Two equal servo motors lie side by side in a robot's forearm, their axes 46.2 mm apart across it. Each hangs through one large window in the casting and drives its own belt toward the wrist, which pulls with up to 120 N. Each needs a mount that lets its belt be tensioned by ±2 mm along the forearm.

From the motor's axis, x away from the wrist, three posts with M4 threads stand at (-32, 0), (45, -8) and (45, 8) mm. The motor is 40 mm square and weighs 0.7 kg; its 30 mm pilot lies between two 4.5 mm through holes on a 46 mm circle, at 45° and 225°. The neighbouring mount limits the width to ±23 mm. Dry indoor use; 3,000 a year.

Because the posts lie the same way for both motors, a single plate serves either place. It is laser-cut from 4 mm DC01, tapped and zinc-plated.

The plate bridges the window lengthwise, from x = -42 to 55 mm, with one screw at the wrist's end and two at the other. Three points cannot rock. Across, it is ±22 mm: just wider than the motor, and 2.2 mm clear of its neighbour. Both ends taper, as only the screws need metal there.

Each slot is 4.5 mm wide and allows 4 mm of travel along the forearm. Three M4 screws at 2 kN hold about 3 x 2,000 x 0.15 = 900 N by friction, so the belt cannot drag the motor back.

The motor's pilot sits in a 30.3 mm hole. Its two screws enter M4 threads in the plate, which is thick enough for more than five turns.

The model, in CadQuery:

```python
"""Wrist motor plate."""

import cadquery as cq

CLEAR = {3: 3.4, 4: 4.5, 5: 5.5}
PILOT = 30
BOLT_CIRCLE = 46
PLATE = 4
SLOT_TRAVEL = 4
CORNERS = [(-42, -8), (-22, -22), (22, -22), (55, -15), (55, 15), (22, 22), (-22, 22), (-42, 8)]
SLOTS = [(-32, 0), (45, -8), (45, 8)]
PLATE_CORNER = 3

plate = cq.Workplane("XY").polyline(CORNERS).close().extrude(PLATE).edges("|Z").fillet(PLATE_CORNER)

# motor pilot
plate = plate.faces(">Z").workplane(origin=(0, 0, 0)).hole(PILOT + 0.3)

# slots
plate = (
    plate.faces(">Z")
    .workplane(origin=(0, 0, 0))
    .pushPoints(SLOTS)
    .slot2D(SLOT_TRAVEL + CLEAR[4], CLEAR[4])
    .cutThruAll()
)

# motor screws
plate = (
    plate.faces(">Z")
    .workplane(origin=(0, 0, 0))
    .polarArray(BOLT_CIRCLE / 2, 45, 360, 2)
    .hole(4)
)

result = plate
```
